A foot support tilts between two rods in a leg-exercising machine. This part is the stub axle on each rod. Distances run outward along the tilt axis, from the inner face of the bracket's ear.

- Ear: 0 to 3 mm, hole 8.2 mm; then a rubber friction washer, 3 to 4 mm, hole 8.4 mm. Both turn on the axle.
- Slotted disc: 4 to 7 mm, hole 12.2 mm; fixed to the axle by welding.
- Rod: 12.7 mm in diameter, its near surface at 13.65 mm, with a cross hole 6.1 mm wide and 8.4 mm deep; welded.
- An M5 screw and a 10 mm washer keep the ear on from inside, and must not clamp it.
- Load: 335 N across the axle at the ear.
- 2,400 a year; cleaned with disinfectant.

Three diameters on one axis make this a turned part, in S235 because it is welded twice.

The journal is 8 mm in diameter and 4.2 mm long. Ear and washer take 4 mm of that, so the screw's washer seats on the journal's end and leaves 0.2 mm of play. The ear turns freely however tight the screw is.

Next comes a 12 mm body that carries the disc and reaches the rod. At the rod's surface the load has a lever of 12.15 mm: 4.1 N m, or 24 MPa in the body. The joint has less to hold by: the body's flat end touches the round rod only along a line, and stands up to 4.3 mm off it at the sides. The 6 mm spigot alone would see 192 MPa, so the weld must run all round and fill that gap. With a throat of 2 mm it makes a ring of at least 12 over 8 mm, at 30 MPa. A spigot of 6 mm, 8 mm long, enters the cross hole and holds the boss square while it is welded.

The M5 thread is 8 mm deep. It leaves the journal a tube of 8 over 5 mm, but the lever there is only 2.5 mm, so the stress is about 20 MPa. Chrome follows after welding.

The part in build123d (millimetres):

```python
"""Ankle boss; z runs outward from the journal's end, which lies 0.2 mm inward of the ear's inner face."""

from math import radians, tan
from build123d import *

HALF = 127
ROD_D = 12.7
DISC_Y = 111
ANKLE_BOSS_D = 12
ANKLE_THREAD = 8
ANKLE_NECK = HALF - ROD_D / 2 - DISC_Y + 4.2
ANKLE_BOSS = [(0, 0), (3.7, 0), (4, 0.3), (4, 4.2), (ANKLE_BOSS_D / 2, 4.2), (ANKLE_BOSS_D / 2, ANKLE_NECK), (3, ANKLE_NECK),
              (3, ANKLE_NECK + 7.5), (2.5, ANKLE_NECK + 8), (0, ANKLE_NECK + 8)]


def outline(points, plane=Plane.XY):
    return plane * Face(Wire.make_polygon(points))


def lathe(points):
    """A half section for revolving about z."""
    return outline(points, Plane.XZ)


def peg(at, d, length, way=(0, 0, 1), draft=0.0):
    """A round pin or hole that narrows by draft toward its tip."""
    plane = Plane(at, z_dir=way)
    return Solid.make_cone(d / 2, d / 2 - length * tan(radians(draft)), length, plane) if draft else Solid.make_cylinder(d / 2, length, plane)


with BuildPart() as part:
    revolve(lathe(ANKLE_BOSS), Axis.Z)
    add([peg((0, 0, 0), 5, ANKLE_THREAD), peg((0, 0, 0), 4.2, ANKLE_THREAD + 3)], mode=Mode.SUBTRACT)

result = part.part
```
